- A round fitting on the front of a robot's skirt, right below the tray and close to the guests' eyes. It holds a loudspeaker and a microphone.
- Datum: the skirt's outer face at the fitting's middle. The skirt is 3 mm thick, an oval of about 244 x 220 mm at this height, and leans back toward the top. It has a 73 mm hole, cut level and so about 15° off the fitting's axis.
- Loudspeaker: 45 mm across, 14 mm deep, glued in from behind.
- Microphone: 9.7 mm across, 5 mm long, also glued in. It needs an opening of its own beside the speaker.
- The fitting stays on the skirt for good and must hide the edge of the hole, without gaps along the curve.
- Fingers must not reach the speaker's cone.
- Splashes and damp cloths; 300 a year.

Guests see this piece from half a metre, so its surface and its small holes must be clean. Printed pieces would need sanding round every hole. Moulded black ABS comes out finished, and the piece is drawn so that a plain two-part mould without slides makes it. That keeps the tool affordable at 300 a year.

The rim is about 88 mm across and covers the 73 mm hole by more than 6 mm all round. Its underside is cut to the skirt's curve, so it closes without a gap. A 71 mm spigot behind it centres the fitting in the hole, with about 0.7 mm of play at the tightest place for glue and trimming errors: the hole is cut level, and the spigot leans with the skirt's face.

The face is 2.4 mm thick and sunk 1 mm inside the rim. The grille has 37 holes of 2 mm, too small for a finger. The microphone has a 7 mm port in a small raised ring.

Low rings on the back, 0.3 mm wider than speaker and microphone, locate both for gluing.

Open holes alone would let a splash or a wet cloth reach the cone through the grille, and the microphone through its port. So two discs of water-repellent acoustic mesh, 45 and 9.7 mm across, lie inside the rings, under speaker and microphone. They are glued to the face all round their edges, where the grille leaves 5.7 mm for the glue and the port 1.35 mm; the mesh over the holes stays free of it. The discs are at most 0.3 mm thick with their glue, so at least 2.2 mm of the rings' 2.5 mm still locates speaker and microphone, which are glued to the rings and don't hang on the mesh.

The part in CadQuery (millimetres):

```python
"""Speaker bezel. The round fitting under the tray, moulded: a rim, a grille for the speaker and a small ring for the microphone. z = 0 is the skirt's face."""

import math
import cadquery as cq

FAR = 600
GLUE = 0.15
SKIRT_ROWS = [(0, 275), (63, 268), (160, 253), (275, 232), (390, 208), (505, 183), (615, 156), (710, 130), (785, 109), (845, 97), (875, 95)]  # z, half width
SKIRT_DEPTH, SKIRT_FULL = 0.9, 2.2  # depth over width; 2 is an ellipse
SPEAKER_Z, BEZEL_D, BEZEL_RIM, BEZEL_H, BEZEL_SUNK, BEZEL_EDGE = 738, 89, 7, 5, 1, 2
BEZEL_T = 2.4
BEZEL_DRAFT = 2
BEZEL_SPIGOT = 71
BEZEL_DEEP = 12
BEZEL_BACK = BEZEL_H - BEZEL_SUNK - BEZEL_T
SPEAKER_X = 7
SPEAKER_D = 45
MIC_X = -25
MIC_D = 9.7
MIC_RING = 18
MIC_PORT = 7
SEAT_RING = (1.3, 2.5)  # width and height; in each ring a disc of acoustic mesh, not drawn, lies under speaker or microphone
GRILLE_D, GRILLE_PITCH = 2, 5


def even(rows, count, span):
    """Rows at even steps, on curves that pass through the given ones and never overshoot them."""
    steps = [span(a, b) for a, b in zip(rows, rows[1:])]
    rates = [[(v - u) / h for u, v in zip(a, b)] for a, b, h in zip(rows, rows[1:], steps)]
    slopes = [rates[0], *([2 * p * q / (p + q) if p * q > 0 else 0 for p, q in zip(a, b)] for a, b in zip(rates, rates[1:])), rates[-1]]
    run, out = [sum(steps[:i]) for i in range(len(rows))], []
    for i in range(count):
        s = i * run[-1] / (count - 1)
        k = min(sum(r <= s for r in run), len(steps)) - 1
        t, h = (s - run[k]) / steps[k], steps[k]
        out.append([(1 + 2 * t) * (1 - t) ** 2 * a + t * (1 - t) ** 2 * h * p + t * t * (3 - 2 * t) * b + t * t * (t - 1) * h * q
                    for a, b, p, q in zip(rows[k], rows[k + 1], slopes[k], slopes[k + 1])])
    return out


def turns(count):
    return [2 * math.pi * (j + 0.5) / count for j in range(count)]


def oval(turn, wide, deep, full):
    """A point of a superellipse."""
    c, s = math.cos(turn), math.sin(turn)
    k = (abs(c) ** full + abs(s) ** full) ** (-1 / full)
    return wide * k * c, deep * k * s


def skin(rings, inset, ruled=False):
    """A smooth solid through rings of points, each moved inward along the surface's normal."""
    count, wires = len(rings[0]), []
    for i, ring in enumerate(rings):
        before, after = rings[max(i - 1, 0)], rings[min(i + 1, len(rings) - 1)]
        points = [p - (ring[(j + 1) % count] - ring[j - 1]).cross(after[j] - before[j]).normalized() * inset for j, p in enumerate(ring)]
        if i in (0, len(rings) - 1):
            square = (ring[count // 4] - ring[0]).cross(ring[count // 2] - ring[0]).normalized()
            level = sum(p.dot(square) for p in points) / count
            points = [p + square * (level - p.dot(square)) for p in points]
        edge = cq.Edge.makeSpline(points, periodic=True, parameters=list(range(count + 1)))
        wires.append(cq.Wire.assembleEdges([edge]))
    return cq.Solid.makeLoft(wires, ruled)


def skirt_body(inset):
    rows = even(SKIRT_ROWS, 18, lambda a, b: b[0] - a[0])
    return skin([[cq.Vector(*oval(t, wide, wide * SKIRT_DEPTH, SKIRT_FULL), z) for t in turns(28)] for z, wide in rows], inset)


def spot(body, start, way):
    """Where a line from inside leaves a body, with z along the surface's normal."""
    start, way = cq.Vector(*start), cq.Vector(*way)
    inside = cq.Edge.makeLine(start, start + way * FAR).intersect(body)
    end = max(inside.Vertices(), key=lambda v: v.Center().dot(way))
    face = min(body.Faces(), key=lambda f: f.distance(end))
    normal = face.normalAt(end.Center())
    normal = normal if normal.dot(way) > 0 else normal * -1
    return cq.Plane(origin=end.Center(), xDir=cq.Vector(0, 0, 1).cross(normal).normalized(), normal=normal)


SPEAKER_SPOT = spot(skirt_body(0), (0, 0, SPEAKER_Z), (0, -1, 0))


def skirt_at_speaker():
    return SPEAKER_SPOT.toLocalCoords(skirt_body(-GLUE))


def level(z):
    return cq.Workplane("XY", origin=(0, 0, z))


grille = [(SPEAKER_X + i * GRILLE_PITCH, j * GRILLE_PITCH) for i in range(-3, 4) for j in range(-3, 4) if math.hypot(i, j) < 3.3]

bezel = (
    level(-BEZEL_DEEP)
    .circle(BEZEL_D / 2)
    .extrude(BEZEL_DEEP + BEZEL_H, taper=BEZEL_DRAFT)
    .faces(">Z")
    .edges()
    .fillet(BEZEL_EDGE)
)
bezel = bezel.cut(
    level(-BEZEL_DEEP)
    .circle(BEZEL_D / 2 - BEZEL_T)
    .extrude(BEZEL_DEEP + BEZEL_BACK, taper=BEZEL_DRAFT)
)
bezel = bezel.cut(cq.Workplane(obj=skirt_at_speaker()))
bezel = bezel.cut(
    level(BEZEL_H)
    .circle(BEZEL_D / 2 - BEZEL_RIM)
    .moveTo(MIC_X, 0)
    .circle(MIC_RING / 2)
    .extrude(-BEZEL_SUNK)
)
bezel = bezel.union(
    cq.Workplane("XZ")
    .polyline([
        (BEZEL_SPIGOT / 2, BEZEL_BACK),
        (BEZEL_SPIGOT / 2 - 0.2, -BEZEL_DEEP),
        (BEZEL_SPIGOT / 2 - 1.4, -BEZEL_DEEP),
        (BEZEL_SPIGOT / 2 - 1.6, BEZEL_BACK),
    ])
    .close()
    .revolve(360, (0, 0, 0), (0, 1, 0))
)
for x, diameter in ((SPEAKER_X, SPEAKER_D), (MIC_X, MIC_D)):
    bezel = bezel.union(
        level(BEZEL_BACK)
        .center(x, 0)
        .circle(diameter / 2 + GLUE + SEAT_RING[0])
        .circle(diameter / 2 + GLUE)
        .extrude(-SEAT_RING[1])
    )
bezel = bezel.cut(level(BEZEL_BACK).pushPoints(grille).circle(GRILLE_D / 2).extrude(BEZEL_H, both=True))
bezel = bezel.cut(level(BEZEL_BACK).center(MIC_X, 0).circle(MIC_PORT / 2).extrude(BEZEL_H, both=True))

result = bezel
```
